Two bellows of soft polyethylene elastomer have to be joined end to end, airtight, in a chain that works between +105 and -55 kPa. Each ends in a cuff 3 mm long with a 7.2 mm bore and a 0.4 mm wall, and the bellows' roots stand 7 mm apart. A bracket holds the joint by a fixed rib in its middle, 0.8 mm thick with a 6.4 mm bore; the rib is just under half a ring, and the joint is laid into it from the open side; air must pass through freely, the thrusts from both sides nearly cancel, and the yearly need is 580,000.

An airtight joint on a 0.4 mm cuff is best welded, so the joiner is HDPE, which fuses with the polyethylene of the bellows. It is a short tube, 7 mm long, injection moulded.

Each end is a plain spigot of 7.3 mm, 0.1 mm over the cuff's bore, so the cuff sits tight before hot jaws weld it all round. The last 1.3 mm tapers to 6.6 mm and leads the cuff on. Behind the taper, a wall of at least 1.3 mm backs the cuff against the jaws.

Between the spigots lies a waist, 6.2 mm across and 1 mm wide. The bracket's rib fits in it with 0.1 mm at each side, and locates the joint along the chain. The bore is 4.4 mm at one end and 4.6 mm at the other, with 1° of draft, so a single core makes it.

The model, in build123d:

```python
"""Joiner."""

import math
from build123d import *

def tan(degrees):
    return math.tan(math.radians(degrees))


BELLOWS_WALL = 0.4
CUFF = 3
CUFF_D = 8
CUFF_BORE = CUFF_D - 2 * BELLOWS_WALL
JOINER_D = CUFF_BORE + 0.1
JOINER_TIP_D = CUFF_BORE - 0.6
JOINER_NOSE = 1.3
JOINER_BORE = 4.4
COLLAR_L = 7
WAIST_D = 6.2
DRAFT = 1


def turned(outline, about="x"):
    """A round body about x or z, from (along, radius) points."""
    with BuildPart() as body:
        with BuildSketch(Plane.XY if about == "x" else Plane.ZX):
            Polygon((outline[0][0], 0), *outline, (outline[-1][0], 0), align=None)
        revolve(axis=Axis.X if about == "x" else Axis.Z)
    return body.part


WAIST_X = COLLAR_L / 2 - CUFF  # a cuff's rim stops here, from the joiner's middle
CUFF_SPIGOT = [(WAIST_X, WAIST_D / 2), (WAIST_X, JOINER_D / 2), (COLLAR_L / 2 - JOINER_NOSE, JOINER_D / 2), (COLLAR_L / 2, JOINER_TIP_D / 2)]


def joiner_bore(floor):
    return turned([(floor, JOINER_BORE / 2), (COLLAR_L / 2, JOINER_BORE / 2 + (COLLAR_L / 2 - floor) * tan(DRAFT))])


body, bore = turned([*((-x, radius) for x, radius in CUFF_SPIGOT[::-1]), *CUFF_SPIGOT]), joiner_bore(-COLLAR_L / 2)
with BuildPart() as joiner:
    add(body)
    add(bore, mode=Mode.SUBTRACT)

result = joiner.part
```
